- Catches bottle caps, labels and grit from the dirty water that a floor scrubber sucks into its recovery tank. 200 a year.
- Datum: the inlet pipe's axis, where it leaves the tank's flat rear wall and points forward.
- The pipe is 38 mm outside and 31 mm inside. A separate collar, 42 mm outside and 38.3 mm inside, slides over it against an O-ring. The collar belongs to the basket, which hangs from it.
- Room: 33 mm above the axis and 99 mm to the nearer side wall; a float cage begins 169 mm ahead.
- Pulled off forwards and lifted out by hand through a 335 × 380 mm opening, after every shift.
- Air and water arrive as a jet, which mustn't reach the float.
- When it is full of dirt, water must still get past.
- Alkaline dirty water.

Daily emptying and alkaline water call for thin stainless sheet: 1 mm 304, cut by laser and folded to a box 124 × 110 mm. The corners stay open by 2.8 mm, which saves welding and drains them. Square corners and burrs on thin sheet would cut the hand that empties the basket, so the eight upper corners are rounded to 5 mm, and all edges are deburred before the sheet is folded.

The floor has twenty slots of 46 × 3 mm, about 2,700 mm² in all. That is 3.6 times the pipe's bore of 755 mm², so a good part may clog before the flow suffers. The slots hold only grit coarser than 3 mm; finer grit falls through and must be rinsed out of the tank.

Front and rear walls are 94 mm high. The pipe's axis lies 68 mm above the floor, so the front wall reaches 26 mm above it and breaks the jet, and 7 mm of the room above remain. The side walls are only 55 mm high. A blocked basket spills over them while most of the inlet is still open.

The rear wall has a 40 mm hole, which clears the pipe and leaves a rim for the collar's weld.

The part in build123d (millimetres):

```python
"""Debris basket. A slotted box with open corners, whose tall front wall breaks the jet; a collar on its rear wall is pushed over the inlet spigot's O-ring.
The origin is the middle of the floor's underside, and +x points to the rear; the brief's datum lies at (62, 0, 68)."""

import math
from build123d import *

HOSE_BORE = 38
BASKET, BASKET_T, BASKET_EYE = (124, 110, 55), 1, 68
CORNER_R = 5  # spares the hand that empties it; all edges are deburred before folding


def facing(point, way, x_dir=None):
    """The place at point whose z axis points that way."""
    return Plane(origin=point, z_dir=way, x_dir=x_dir).location


def outline(corners):
    """A face through corners (x, y) or (x, y, radius)."""
    face = Face(Wire.make_polygon([c[:2] for c in corners]))
    for c in corners:
        if len(c) > 2:
            face = face.fillet_2d(c[2], [face.vertices().sort_by_distance((c[0], c[1], 0))[0]])
    return face if face.normal_at().Z > 0 else -face


def inset(corners, wall):
    """The corners (x, y, radius) of an anticlockwise outline, moved in by wall."""
    moved = []
    for a, b, c in zip(corners[-1:] + corners[:-1], corners, corners[1:] + corners[:1]):
        u, v = (Vector(*b[:2]) - Vector(*a[:2])).normalized(), (Vector(*c[:2]) - Vector(*b[:2])).normalized()
        p = Vector(*b[:2]) + Vector(-u.Y - v.Y, u.X + v.X) * (wall / (1 + u.dot(v)))
        moved.append((p.X, p.Y, *(r - wall * math.copysign(1, u.cross(v).Z) for r in b[2:])))
    return moved


def strip(line, thickness, radius):
    """The section of a bent sheet that lies on the left of line."""
    turns = [(b[0] - a[0]) * (c[1] - b[1]) - (b[1] - a[1]) * (c[0] - b[0]) for a, b, c in zip(line, line[1:], line[2:])]
    near = [line[0], *((*p, radius + thickness * (turn > 0)) for p, turn in zip(line[1:], turns)), line[-1]]
    ends = [(2 * a[0] - b[0], 2 * a[1] - b[1]) for a, b in ((line[0], line[1]), (line[-1], line[-2]))]
    return outline(near + inset([ends[0], *near, ends[1]], thickness)[-2:0:-1])


length, width, height = BASKET
gap = 2 * BASKET_T + 1
with BuildPart() as basket:
    for plane, half, across, wall in ((Plane.XZ, length / 2, width / 2, BASKET_EYE + 26), (Plane.YZ, width / 2, length / 2, height)):
        with BuildSketch(plane):
            add(strip([(-half, wall), (-half, 0), (half, 0), (half, wall)], BASKET_T, BASKET_T))
        extrude(amount=across - gap, both=True)
    fillet([e for e in basket.edges() if e.length < BASKET_T + 0.01 and e.center().Z > height - 1], CORNER_R)  # the walls' upper corners
    with BuildSketch():
        with GridLocations(54, 9, 2, 10):
            SlotOverall(46, 3)
    extrude(amount=BASKET_T, mode=Mode.SUBTRACT)
    with Locations(facing((length / 2, 0, BASKET_EYE), (1, 0, 0))):
        Cylinder(HOSE_BORE / 2 + 1, 4 * BASKET_T, mode=Mode.SUBTRACT)

result = basket.part
```
